Closing the back of a hand-held game, this part also holds three AA cells (up to 14.5 x 50.5), their contacts and the power switch; 100,000 are needed a year. With x from the middle, y up from the table and z inwards from the seam, it meets a 2 mm walled shell of 91 x 149 (corners R10 above, R2.5 below) whose 2.6 mm screw bosses end at x ±36: y 9.5, z 40 and y 140, z 13. Round y 46 it takes a 64 x 57 x 2 door with two 8 mm tabs below at x ±16, a 12 mm latch above at x 19 that a fingernail frees, and an 11 mm ear with an M2.5 screw at y 76.5 into a 3.5 x 4 insert, and under the ear a tapered seat 7.4 across at its tip and 1.5 high; 0.3 mm contact plates, 13 deep, 11 wide for one cell and 26 for two, stand 57 apart with 3.6 mm tags; the switch sits at y 95, on ears 15 apart, 4.5 in, and its 3 mm square knob comes out through the plate and travels 3 mm along x.

One ABS moulding does it all, because every feature can face in or out along the same draw. The plate is 2 mm thick. A 1.2 mm lip, 2.5 high, enters the shell with 0.2 mm of play.

Towers reach in to the shell's bosses. They are bored from outside, so a short screw works at the bottom of a 40 mm tower with 2 mm under its head.

The cells lie across a bay 54.5 x 46 and 14.8 deep, at 15 mm pitch. Its opening is smaller than the door, which leaves a ledge for the door to rest on. Contacts slide into 0.5 mm slots whose edges overlap them, and their tags pass through holes in the bay's floor. A cell put in backwards still touches both contacts and is charged by the other two, so it can leak. The bay's shape doesn't prevent that, so a + and a − are sunk 0.3 mm into the floor for each cell, with the − at negative x in the rows at y 31 and 61 and at positive x in the row at y 46.

The insert goes in from the inner side, so the screw draws it against a shoulder. Its hole is 3.2 mm, because in one of 3.5 mm, no smaller than the insert, the knurl would have nothing to melt into and the insert could turn with the screw. If the insert maker gives another figure, the hole takes that. Windows under the latch and tabs let them hook behind the plate, and an 8 mm radius scoop gives a nail access.

The part in FreeCAD (millimetres):

```python
"""Rear cover. Rear cover with the battery bay"""

import FreeCAD as App
import Part
from FreeCAD import Vector
from math import radians, tan

WIDTH, HEIGHT, WALL, DRAFT = 91, 149, 2, 1
TOP_R = 10
FOOT_R = 2.5
LOW_EDGE_R = 1.5
REAR = 34
CASE_SCREWS = [(x, z, y) for x in (-36, 36) for z, y in ((9.5, -6), (140, 21))]  # x, y, and the boss's end on a scale that has the seam at REAR
FLOOR, RIB, LIP_H, PLAY = 1.5, 1.2, 2.5, 0.2  # depth of the seat for the door's ear, ribs and lips, moulded clearance
TOWER_D = 8.8
TOWER_BORE = 5.6
CASE_SCREW = (2.6, 9.5)
SWITCH_SCREW = (2, 5)
CELL_PITCH = 15
BAY_Y, BAY_L, BAY_H, BAY_DEPTH, DIVIDER_L, DIVIDER_H = 46, 54.5, 46, 14.8, 40, 4
PLATE_X = 28.5
PLATE_T = 0.3
PLATE_W = 11
PLATE_H = 13
TAG_W = 3.6
CELL_Z = 7.5
MARK_X, MARK_L, MARK_W, MARK_DEPTH = 20, 5, 1, 0.3  # polarity marks: place, stroke and depth
DOOR_W = 64
DOOR_H = 57
DOOR_EAR_D = 11
DOOR_SCREW_Y = 30.5
TAB_X = 16
TAB_W = 8
DOOR_SCREW = (2.5, 8)
INSERT_D, INSERT_L, INSERT_TOP, SEAT_D = 3.5, 4, 8.8, 7.4  # M2.5 heat-set insert, drawn against a shoulder
INSERT_HOLE = 3.2  # smaller than the insert, so that its knurl melts in
LATCH_X = 19
LATCH_W = 12
SCOOP_R = 8
LATCH_T = 1.3
LATCH_REACH = 4
SWITCH_Y = 95
SWITCH_EARS = 15
SWITCH_Z = 4.5
SWITCH_THROW = 3
SLIDER = 3


def post(at, d, height, draft=DRAFT):
    """A drafted boss or bore that stands on the point at, d across at its tip."""
    return Part.makeCone(d / 2 + height * tan(radians(draft)), d / 2, height, Vector(*at))


def pilot(at, screw, depth):
    """A cored hole for a tapping screw, down from the point at."""
    x, y, z = at
    r = 0.41 * screw[0]
    return Part.makeCone(r - depth * tan(radians(0.6)), r, depth, Vector(x, y, z - depth))


def block(at, width, length, height):
    """A box that stands centred on the point at."""
    x, y, z = at
    return Part.makeBox(width, length, height, Vector(x - width / 2, y - length / 2, z))


def frustum(at, foot, tip, height):
    """A block with sloping sides that stands on the point at; foot and tip are (width, length)."""
    (w1, l1), (w2, l2) = foot, tip
    wedge = Part.makeWedge(
        -w1 / 2, 0, -l1 / 2, -l2 / 2, -w2 / 2,
        w1 / 2, height, l1 / 2, l2 / 2, w2 / 2,
    )
    return wedge.rotated(Vector(0, 0, 0), Vector(1, 0, 0), 90).translated(Vector(*at))


def rounded(at, width, length, r, height):
    """A drafted block with round corners, width by length at its foot."""
    x, y, z = at
    inset = height * tan(radians(DRAFT))
    w, l = width - 2 * r, length - 2 * r
    parts = [frustum(at, (w, length), (w, length - 2 * inset), height)]
    for i, (sx, sy) in enumerate(((1, 1), (-1, 1), (-1, -1), (1, -1))):
        centre = Vector(x + sx * w / 2, y + sy * l / 2, z)
        corner = Part.makeCone(r, r - inset, height, centre, Vector(0, 0, 1), 90)
        parts.append(corner.rotated(centre, Vector(0, 0, 1), 90 * i))
    return frustum(at, (width, l), (width - 2 * inset, l), height).fuse(parts).removeSplitter()


def upright_edges(shape):
    return [e for e in shape.Edges if abs(e.tangentAt(e.FirstParameter).z) > 0.99]


def case_block(height, inset=0.0):
    body = block((0, HEIGHT / 2, 0), WIDTH - 2 * inset, HEIGHT - 2 * inset, height)
    top = [e for e in upright_edges(body) if e.CenterOfMass.y > HEIGHT / 2]
    body = body.makeFillet(TOP_R - inset, top)
    foot = [e for e in upright_edges(body) if e.CenterOfMass.y < HEIGHT / 2]
    return body.makeFillet(max(FOOT_R - inset, 1), foot)


def door_block(height, grow=0.0):
    ear_y = BAY_Y + DOOR_SCREW_Y
    ear_d = DOOR_EAR_D + 2 * grow
    body = block((0, BAY_Y, 0), DOOR_W + 2 * grow, DOOR_H + 2 * grow, height)
    body = body.makeFillet(2 + grow, upright_edges(body))
    return body.fuse([
        block((0, ear_y - DOOR_EAR_D / 2, 0), ear_d, DOOR_EAR_D, height),
        Part.makeCylinder(ear_d / 2, height, Vector(0, ear_y, 0)),
    ]).removeSplitter()


cover = case_block(WALL).translated(Vector(0, 0, -WALL))
cover = cover.makeFillet(LOW_EDGE_R, [e for e in cover.Edges if e.CenterOfMass.z < -WALL + 0.01])
cover = cover.fuse(case_block(LIP_H, WALL + PLAY).cut(case_block(LIP_H, WALL + PLAY + RIB)))
for x, y, top in CASE_SCREWS:
    cover = cover.fuse(post((x, y, 0), TOWER_D, REAR - top, draft=0.6))
    cover = cover.cut(post((x, y, -WALL), TOWER_BORE, REAR - top, draft=0.6))
    cover = cover.cut(Part.makeCylinder(CASE_SCREW[0] / 2 + PLAY, 2 * REAR, Vector(x, y, -WALL)))

# Bay, with a ledge for the door, a seat for its ear, a finger scoop at its latch, and windows for latch and tabs
scoop = Vector(LATCH_X, BAY_Y + DOOR_H / 2 + 3, 0)
below = Vector(0, 0, -WALL)
cover = cover.fuse(door_block(WALL, WALL))
cover = cover.fuse(Part.makeCylinder(SCOOP_R + WALL, WALL, scoop))
cover = cover.fuse(
    rounded((0, BAY_Y, 0), 2 * (PLATE_X + PLATE_T + WALL), BAY_H + 2 * WALL, 2, BAY_DEPTH + WALL)
).removeSplitter()
cover = cover.cut(rounded((0, BAY_Y, 0), BAY_L, BAY_H, 0.5, BAY_DEPTH))
cover = cover.cut(door_block(WALL, PLAY).translated(below))
cover = cover.cut(Part.makeCylinder(SCOOP_R, WALL, scoop + below))

ear = (0, BAY_Y + DOOR_SCREW_Y, 0)
cover = cover.fuse(post(ear, DOOR_EAR_D + 2 * WALL - 0.5, FLOOR + WALL))
cover = cover.fuse(post(ear, 2 * INSERT_D, INSERT_TOP))
cover = cover.cut(post(ear, SEAT_D + 2 * PLAY, FLOOR, draft=20))
cover = cover.cut(post(ear, DOOR_SCREW[0] + 2 * PLAY, INSERT_TOP, draft=0.6))
cover = cover.cut(
    Part.makeCylinder(INSERT_HOLE / 2, INSERT_L, Vector(0, BAY_Y + DOOR_SCREW_Y, INSERT_TOP - INSERT_L))
)

latch_l = LATCH_REACH + LATCH_T + 1
latch_y = BAY_Y + DOOR_H / 2 + LATCH_REACH + 0.3 - latch_l / 2
cover = cover.cut(block((LATCH_X, latch_y, 0), LATCH_W + 3 * PLAY, latch_l, WALL))
for x in (-TAB_X, TAB_X):
    cover = cover.cut(block((x, BAY_Y - DOOR_H / 2, 0), TAB_W + 1, 6.4, WALL))

narrowing = 2 * DIVIDER_H * tan(radians(DRAFT))
for y in (-CELL_PITCH / 2, CELL_PITCH / 2):
    cover = cover.fuse(
        frustum(
            (0, BAY_Y + y, BAY_DEPTH - DIVIDER_H),
            (DIVIDER_L - narrowing, RIB - narrowing),
            (DIVIDER_L, RIB),
            DIVIDER_H,
        )
    )

# Polarity marks in the bay's floor: a bar at both ends of each cell, crossed at the + end
for row, minus in ((-1, -1), (0, 1), (1, -1)):
    y = BAY_Y + row * CELL_PITCH
    for x in (-MARK_X, MARK_X):
        cover = cover.cut(block((x, y, BAY_DEPTH), MARK_L, MARK_W, MARK_DEPTH))
    cover = cover.cut(block((-minus * MARK_X, y, BAY_DEPTH), MARK_W, MARK_L, MARK_DEPTH))

# Slots for the contacts, and holes for their tags
depth = CELL_Z + PLATE_H / 2
spread = 2 * depth * tan(radians(0.6))  # the slots widen towards the door
plates = [(side, side * y, w) for side in (-1, 1) for y, w in ((CELL_PITCH, PLATE_W), (-CELL_PITCH / 2, PLATE_W + CELL_PITCH))]
for thick, margin in ((PLATE_T + PLAY, 2 * PLAY), (2.4, -2.6)):
    for side, y, w in plates:
        cover = cover.cut(
            frustum(
                (side * (PLATE_X + PLATE_T - thick / 2), BAY_Y + y, 0),
                (thick + spread, w + margin + spread),
                (thick, w + margin),
                depth,
            )
        )
for side, y, _ in plates:
    cover = cover.cut(block((side * PLATE_X, BAY_Y + y, depth), 3 * PLATE_T, TAG_W + 1, 2 * WALL))

# Switch seat
cover = cover.cut(block((0, SWITCH_Y, -WALL), SLIDER + SWITCH_THROW + 1, SLIDER + 0.8, 2 * WALL))
for x in (-SWITCH_EARS / 2, SWITCH_EARS / 2):
    cover = cover.fuse(post((x, SWITCH_Y, 0), 2.2 * SWITCH_SCREW[0], SWITCH_Z))
    cover = cover.cut(pilot((x, SWITCH_Y, SWITCH_Z), SWITCH_SCREW, SWITCH_SCREW[1]))

result = cover.removeSplitter()
Part.show(result)
```
